This part closes the gear housing of an extending strut and carries the strut's ball joint. Distances run along the strut from the ball's centre.

- Joint seat: a bronze piece with a 6.04 mm spigot, pressed in from 8.5 to 12 mm; its shoulder rests at 8.5 mm.
- Joint collar: internal M14 x 0.5 thread, 16 mm outside, stopping against a shoulder at 12 mm.
- Housing: 38 mm outside, end face at 19 mm, internal M35 x 0.75 thread from there to 24.5 mm.
- A turning spindle begins at 27.3 mm.
- Axial force: 60 N peak, 152 N if the strut is blocked.
- It must be tightened firmly, and opened again for service with the collar in place.
- The strut leans steeply, so the joint end must taper.
- Clean indoor use; 900 a year.

Two threads, a press seat and a taper all share one axis, which makes this a lathe part. I turn it from 6061-T6.

The nose carries M14 x 0.5 outside and a 6 mm bore inside, giving 0.04 mm of press on the seat's spigot. From the shoulder at 12 mm a cone opens to the full 38 mm at 17 mm, which keeps the joint end slim where the strut leans.

Behind the face at 19 mm, a short M35 x 0.75 spigot screws into the housing and ends at 23 mm, 4.3 mm short of the spindle. The inside is hollowed, with 1.7 mm left between the thread's outside diameter and the bore.

For tightening I cut two spanner notches, 4.5 mm wide, into the cone. They start 8.3 mm from the axis, just outside the 16 mm collar, so a spanner reaches them with the joint assembled.

The model, in build123d:

```python
"""End cap."""

from build123d import *

EDGE, LEAD_IN = 0.3, 0.5
COLLAR_D = 16
NOSE_D, NOSE_FACE, SHOULDER = 14, 8.5, 12  # M14 x 0.5
SEAT_SPIGOT_D = 6
HOUSING_D = 38
CAP_RIM = 17
SEAM = 19
SPANNER_W, SPANNER_FROM, SPANNER_FLOOR = 4.5, 8.3, 15.3
CAP_THREAD_D = 35
CAP_END = 23
CAP_WALL = 1.7
UP = (Align.CENTER, Align.CENTER, Align.MIN)


def half_section(points):
    """A turned piece's half section from (radius, z) corners; a third number is the radius of the arc that ends there."""
    with BuildSketch(Plane.XZ) as section:
        with BuildLine():
            for a, b in zip(points, points[1:] + points[:1]):
                RadiusArc(a[:2], b[:2], b[2]) if len(b) > 2 else Line(a[:2], b[:2])
        make_face()
    return section.sketch


def drill(at, along, diameter, depth, mouth=0.0):
    """Takes a flat-ended hole out of the part in hand, with a chamfer at its mouth."""
    with Locations(Plane(at, z_dir=along)):
        Cylinder(diameter / 2, depth, align=UP, mode=Mode.SUBTRACT)
        if mouth:
            Cone(diameter / 2 + mouth, diameter / 2, mouth, align=UP, mode=Mode.SUBTRACT)


NOSE_RELIEF = 1
NOSE = [(NOSE_D / 2 - 0.4, NOSE_FACE), (NOSE_D / 2, NOSE_FACE + 0.4), (NOSE_D / 2, SHOULDER - NOSE_RELIEF), (NOSE_D / 2 - 0.4, SHOULDER - NOSE_RELIEF), (NOSE_D / 2 - 0.4, SHOULDER)]
CAP_RELIEF = 1.2
CAP_OUTSIDE = NOSE + [(COLLAR_D / 2 + LEAD_IN, SHOULDER), (HOUSING_D / 2, CAP_RIM), (HOUSING_D / 2, SEAM - 0.2), (HOUSING_D / 2 - 0.2, SEAM)]
CAP_SPIGOT = [(CAP_THREAD_D / 2 - LEAD_IN, SEAM), (CAP_THREAD_D / 2 - LEAD_IN, SEAM + CAP_RELIEF), (CAP_THREAD_D / 2, SEAM + CAP_RELIEF),
              (CAP_THREAD_D / 2, CAP_END - LEAD_IN), (CAP_THREAD_D / 2 - LEAD_IN, CAP_END)]
CAP_HOLLOW = [(CAP_THREAD_D / 2 - CAP_WALL, CAP_END), (CAP_THREAD_D / 2 - CAP_WALL, CAP_RIM + 1.5), (SPANNER_FROM - 1, SPANNER_FLOOR + 1.2), (SEAT_SPIGOT_D, SHOULDER + 1)]

with BuildPart() as cap:
    revolve(half_section(CAP_OUTSIDE + CAP_SPIGOT + CAP_HOLLOW + [(0, SHOULDER + 1), (0, NOSE_FACE)]))
    drill((0, 0, NOSE_FACE), (0, 0, 1), SEAT_SPIGOT_D, SHOULDER, EDGE)
    with BuildSketch(Plane.XY.offset(SPANNER_FLOOR)):
        with PolarLocations(SPANNER_FROM + HOUSING_D / 4, 2):
            SlotOverall(HOUSING_D / 2, SPANNER_W)
    extrude(amount=-SPANNER_FLOOR, mode=Mode.SUBTRACT)

result = cap.part
```
